Last housing of a robot's wrist: it tilts, and carries the reducer that turns the tool. Datum: where the tilt axis (y) crosses the tool axis (x).

- Tilt reducer's output: face at y 112, centred on 128 mm, eight M6 threads on 86, a 6 mm dowel at x −43; screws from the outer side.
- Tool reducer: face at x 146, pilot 80 with an O-ring, twelve M4 on 93.
- On the same face, at y 74, an M6 stay that keeps a rotary union from turning. On the gear case's cover, at x 54 and z 40, a cable clamp, whose M6 screw goes through into the housing.
- Between them: two parallel shafts along y, at x 0 and x 108, with 28 mm bearings at y 116 to 124. Each has a 111 mm gear at y 131 to 141; the two mesh.
- The shaft at x 108 has a second bearing, 24 mm, at y 32 to 38, and drives the tool reducer through a pair of 39 mm bevel gears.
- The wrist fills a radius of 78 mm round the tilt axis, from y −50 to 104 (80 mm down to y −60). Its neck runs back along −x, 78 mm high at x −82 and 98 mm at x −146. The body swings 140 degrees either way past it.
- Peaks: 450 N m tilting, 180 N m turning.
- Full of fluid grease; IP67.
- 500 a year.

The drive has to step round the wrist: out along the tilt axis, forward 108 mm, then back in to the tool. The housing follows that path, as a flat gear case on one side and a nose that reaches across in front. Such a shape is cast, in A356 because it hangs at the arm's end.

The bevel gears' room is cored, and the core's edge at y 33 is rounded by 8 mm. Square corners there would lie 39.7 mm from the tool axis, which leaves only 0.3 mm of stock in the tool reducer's 80 mm bore. A core 1 mm out of place would then notch that bore, and the O-ring would leak. The rounded edge leaves 3.3 mm. The flat case is milled as two overlapping 115 mm pockets, which leave 2 mm round each gear and a 9.5 mm wall. The pockets and all bearing seats are cut from one side in one set-up, and that holds the gears' centre distance.

The floor between gears and tilt reducer is 12 mm thick. Its eight screws stand in the grease, so each hole is sunk for a bonded seal. The nose has a 27 mm radius round the front shaft. It clears the wrist by about 3 mm, and the neck by as much at full swing.

The model, in CadQuery:

```python
"""Tilt body."""

import math
import cadquery as cq

WAYS = {"+X": (1, 0, 0), "+Y": (0, 1, 0), "-Y": (0, -1, 0), "+Z": (0, 0, 1)}


def polar(radius, angle):
    return radius * math.cos(math.radians(angle)), radius * math.sin(math.radians(angle))


def ring(circle, count):
    return [polar(circle / 2, 180 / count + 360 * k / count) for k in range(count)]


PITCH = {4: 0.7, 6: 1}  # ISO 261
CLEAR = {6: 6.6}  # ISO 273 medium
STOCK = 3
DRAFT = 1.2
LEAD_IN = 0.6
WARM_SEAT = {24: 24 - 0.012}  # N7 bearing seats in aluminium, which still grip when 35 K warmer
WITNESS = (3, 2)
GROOVE_DEPTH = 1.6
BONDED_SEAL = (6.7, 11, 1)  # for M6: bore, outside, thickness
# the hollow tilt reducer; J5 is the tilt axis, J6 the tool axis
WRIST_OUTPUT_D, WRIST_FLANGE_TO, WRIST_OUTPUT_RING = 128, 48, (86, 8)
WRIST_DOWEL = (-43, 6)  # x, diameter
J6_PILOT, J6_CIRCLE, J6_COUNT, J6_SCREW = 80, 93, 12, 4
TILT_GEAR_MODULE, TILT_GEAR_TEETH = 1.5, 72
SMALL_MITRE_END = 32
J5_CASE_Y = 64
J5_FACE = J5_CASE_Y + WRIST_FLANGE_TO
J5_FACE_SEAL = 34.2
LAY_X = TILT_GEAR_MODULE * TILT_GEAR_TEETH
NOSE_R, MITRE_ROOM_R, J6_CASE_X = 27, 22, 146
TILT_ROWS = [(100, -26, 124, -20, 20, 4), (116, -40, 126, -34, 34, 3.2), (128, -52, 128, -47, 47, 3.1), (138, -56, 130, -53, 53, 3.1), (156, -56, 130, -53, 53, 3.1)]
SIDE_R, SIDE_IN, SIDE_FLOOR, SIDE_RIM, SIDE_ROOM = 67, J5_FACE + 2, J5_FACE + 12, J5_FACE + 31, 115
SIDE_SCREWS = [polar(62, a) for a in (120, 180, 240)] + [(LAY_X + x, z) for x, z in (polar(62, a) for a in (-60, 0, 60))] + [(LAY_X / 2, z) for z in (-54, 54)]
TILT_CLIP = (LAY_X / 2, SIDE_RIM, 40)
TILT_PLUGS = [(LAY_X, -31, 0), (133, -50, 0)]
KEEPERS = [(x, SIDE_FLOOR, z) for x in (0, LAY_X) for z in (-17.5, 17.5)]
J5_SCREW_SEAT = SIDE_FLOOR - BONDED_SEAL[2]
J5_SCREWS = [(x, J5_SCREW_SEAT, z) for x, z in ring(*WRIST_OUTPUT_RING)]
STAY_Y = 74


def facing(way, origin=(0, 0, 0)):
    """The plane through origin that looks that way."""
    return cq.Plane(origin, (0, 1, 0) if way[1] == "X" else (1, 0, 0), WAYS[way])


def spin(points):
    """Revolves (radius, along) points about Z."""
    return cq.Workplane("XZ").polyline(points).close().revolve(360, (0, 0, 0), (0, 1, 0))


# What each such feature takes away, about the origin, open toward +z.
def drill(d, depth):
    r = d / 2
    return spin([(0, 0), (r, 0), (r, -depth), (0, -depth - 0.6 * r)])


def stepped(d, depth, pilot_d, deep):
    r, pilot = d / 2, pilot_d / 2
    return spin([(0, 0), (r, 0), (r, -depth), (pilot, -depth), (pilot, -deep), (0, -deep - 0.6 * pilot)])


def tap(thread, depth, deep=0):
    tap_drill = round(thread - PITCH[thread] + 0.001, 1)
    return stepped(thread, depth, tap_drill, deep or depth + 3 * PITCH[thread])


def ream(d, depth):
    return stepped(d, depth, d - 0.25, depth + 1)


def seat(d, depth):
    r = d / 2
    return spin([(0, 0), (r, 0), (r, depth - LEAD_IN), (r + LEAD_IN, depth), (0, depth)])


def pocket(size, depth):
    """A circle of that diameter, or a rectangle (width, height, corner radius)."""
    if isinstance(size, tuple):
        width, height, radius = size
        return cq.Workplane("XY").rect(width, height).extrude(depth).edges("|Z").fillet(radius)
    return cq.Workplane("XY").circle(size / 2).extrude(depth)


TILT_CUTS = {
    "cover face": ("+Y", [(LAY_X / 2, SIDE_RIM, 0)], pocket((250, 140, 1), 5)),
    "gear room": ("+Y", [(x, SIDE_FLOOR, 0) for x in (0, LAY_X)], pocket(SIDE_ROOM, SIDE_RIM - SIDE_FLOOR)),
    "cross shaft way": ("+Y", [(0, J5_FACE - 9, 0)], pocket(23, 21)),
    "bearing seats": ("+Y", [(x, SIDE_FLOOR - 8, 0) for x in (0, LAY_X)], seat(28, 8)),
    "lay shaft way": ("+Y", [(LAY_X, SMALL_MITRE_END + 8, 0)], pocket(25, SIDE_FLOOR - SMALL_MITRE_END - 16)),
    "lay shaft bore": ("+Y", [(LAY_X, SMALL_MITRE_END + 8, 0)], ream(WARM_SEAT[24], 10)),
    "clamp thread": ("+Y", [TILT_CLIP], tap(6, 13)),
    "bonded seal seats": ("+Y", J5_SCREWS, pocket(BONDED_SEAL[1] + 0.5, BONDED_SEAL[2])),
    "J5 holes": ("+Y", J5_SCREWS, drill(CLEAR[6], 13)),
    "keeper threads": ("+Y", KEEPERS, tap(4, 6.2, 7.4)),
    "cover threads": ("+Y", [(x, SIDE_RIM, z) for x, z in SIDE_SCREWS], tap(4, 10)),
    "J5 face": ("-Y", [(0, J5_FACE - STOCK, 0)], pocket(144, 5)),
    "J5 seat": ("-Y", [(0, J5_FACE, 0)], seat(WRIST_OUTPUT_D, STOCK)),
    "O-ring seat": ("-Y", [(0, J5_FACE + GROOVE_DEPTH, 0)], pocket(J5_FACE_SEAL + 1, GROOVE_DEPTH)),
    "port seats": ("-Y", TILT_PLUGS, pocket(12, 12)),
    "grease inlet": ("-Y", TILT_PLUGS[:1], tap(6, 11, 13)),
    "grease outlet": ("-Y", TILT_PLUGS[1:], tap(6, 8, 29)),
    "J5 dowel": ("-Y", [(WRIST_DOWEL[0], J5_FACE, 0)], ream(WRIST_DOWEL[1], WRIST_DOWEL[1])),
    "J5 and J6 witness marks": ("+Z", [(0, J5_FACE + 2, SIDE_R + 2), (J6_CASE_X - 5, 0, 52.5)], drill(*WITNESS)),
    "J6 case face": ("+X", [(J6_CASE_X, 14, 0)], pocket((168, 130, 11), 6)),
    "J6 seat": ("+X", [(J6_CASE_X - 6, 0, 0)], seat(J6_PILOT, 6)),
    "J6 case threads": ("+X", [(J6_CASE_X, y, z) for y, z in ring(J6_CIRCLE, J6_COUNT)], tap(J6_SCREW, 9.7, 11)),
    "stay thread": ("+X", [(J6_CASE_X, STAY_Y, 0)], tap(6, 17)),
}


def section(x, y0, y1, z0, z1, power, slope):
    """The outline across X at x: y0 to y1 wide at height 0, z0 to z1 high. power: 2 an ellipse, 3 full, 6 nearly square. Both halves lean in from the middle by slope, the draft."""
    y, half, edges = (y0 + y1) / 2, (y1 - y0) / 2, []
    for high in (z1, z0):
        lean = min(slope * abs(high), 0.6 * half)
        fine = []
        for k in range(401):
            t = k * math.pi / 400
            rise = abs(math.sin(t)) ** (2 / power) if 0 < k < 400 else 0
            across = math.copysign(abs(math.cos(t)) ** (2 / power), math.cos(t))
            fine.append(cq.Vector(x, y + (half - lean * rise) * across, high * rise))
        run = [0.0]
        for a, b in zip(fine, fine[1:]):
            run.append(run[-1] + (b - a).Length)
        points = [fine[0]]
        for k in range(1, 12):
            s = run[-1] * k / 12
            i = max(j for j in range(400) if run[j] <= s)
            points.append(fine[i] + (fine[i + 1] - fine[i]) * ((s - run[i]) / (run[i + 1] - run[i])))
        points.append(fine[-1])
        ways = [cq.Vector(0, -lean, way * high).normalized() * (run[-1] / 12) for way in (1, -1)]
        edges.append(cq.Edge.makeSpline(points, tangents=ways, parameters=[float(k) for k in range(13)], scale=False))
    return cq.Wire.assembleEdges(edges)


def even(rows, count=20):
    """Rows at even steps, on curves that pass through the given ones and never overshoot them: a loft through uneven sections bulges."""
    steps = [math.hypot(b[0] - a[0], max(abs(v - u) for u, v in zip(a[1:5], b[1:5]))) for a, b in zip(rows, rows[1:])]
    rates = [[(v - u) / h for u, v in zip(a, b)] for a, b, h in zip(rows, rows[1:], steps)]
    slopes = [rates[0], *([2 * p * q / (p + q) if p * q > 0 else 0 for p, q in zip(a, b)] for a, b in zip(rates, rates[1:])), rates[-1]]
    out = []
    for i in range(count):
        s, k = i * sum(steps) / (count - 1), 0
        while k < len(steps) - 1 and s > steps[k]:
            s, k = s - steps[k], k + 1
        t, h = s / steps[k], steps[k]
        out.append([(1 + 2 * t) * (1 - t) ** 2 * a + t * (1 - t) ** 2 * h * p + t * t * (3 - 2 * t) * b + t * t * (t - 1) * h * q
                    for a, b, p, q in zip(rows[k], rows[k + 1], slopes[k], slopes[k + 1])])
    return out


def body(rows, draft=1.5):
    """A smooth solid along X through rows (x, y0, y1, z0, z1, power)."""
    rows = even(rows)
    near = [(rows[max(k - 1, 0)], rows[min(k + 1, len(rows) - 1)]) for k in range(len(rows))]
    steep = [min(math.hypot(1, max(abs(b[1] - a[1]), abs(b[2] - a[2])) / (b[0] - a[0])), 4) for a, b in near]
    sections = [section(*r, math.tan(math.radians(draft)) * s) for r, s in zip(rows, steep)]
    return cq.Workplane(obj=cq.Solid.makeLoft(sections))


def prism(plane, points, reach=200):
    return cq.Workplane(plane).polyline(points).close().extrude(reach, both=True)


def barrel(radius, start, end):
    """A round body along Y that lies in the parting plane; both its ends fall away from the parting."""
    r = radius + 1
    fall = r * math.tan(math.radians(DRAFT))
    a, b = start + 0.1, end - 0.1
    drafted = prism("YZ", [(a, 0), (a + fall, -r), (b - fall, -r), (b, 0), (b - fall, r), (a + fall, r)], r)
    return cq.Workplane(facing("+Y", (0, start, 0))).circle(radius).extrude(end - start).intersect(drafted)


def tilt_body():
    side = (
        cq.Workplane(facing("+Y", (LAY_X / 2, 0, 0)))
        .slot2D(LAY_X + 2 * SIDE_R, 2 * SIDE_R)
        .extrude(200)
        .intersect(prism("YZ", [(SIDE_IN - 2, 0), (SIDE_IN, -80), (SIDE_RIM + 2, -80), (SIDE_RIM + 4, 0), (SIDE_RIM + 2, 80), (SIDE_IN, 80)]))
    )
    nose_profile = (
        cq.Sketch()
        .polygon([(0, -33), (NOSE_R, -32), (NOSE_R, SIDE_FLOOR + 12), (0, SIDE_FLOOR + 12), (0, -33)])
        .vertices(cq.selectors.NearestToPointSelector((NOSE_R, -32, 0)))
        .fillet(8)
    )
    nose = cq.Workplane("XY", origin=(LAY_X, 0, 0)).placeSketch(nose_profile).revolve(360, (0, 0, 0), (0, 1, 0))
    return (
        body(TILT_ROWS)
        .cut(prism("XZ", [(J6_CASE_X + 4, 0), (J6_CASE_X + 2, -80), (200, -80), (200, 80), (J6_CASE_X + 2, 80)]))
        .union(nose)
        .union(side)
        .union(barrel(SIDE_R + 2, J5_FACE - 7, SIDE_IN + 6))
    )


def tilt_room():
    mitre_room = (
        cq.Workplane(facing("+Y", (LAY_X - MITRE_ROOM_R + 50, -23, 0)))
        .slot2D(100, 2 * MITRE_ROOM_R)
        .extrude(SMALL_MITRE_END + 1 + 23)
        .faces(">Y")
        .edges()
        .fillet(8)  # leaves stock for the J6 seat, where the O-ring seals
    )
    return mitre_room.union(cq.Workplane("YZ", origin=(J6_CASE_X - 3, 0, 0)).circle(37).extrude(200 - J6_CASE_X + 3))


def machine(part, cuts):
    for way, spots, tool in cuts.values():
        for spot in spots:
            part = part.cut(cq.Workplane(obj=tool.val().moved(cq.Location(facing(way, spot)))))
    return part


tilt = tilt_body().cut(tilt_room())
result = machine(tilt, TILT_CUTS)
```
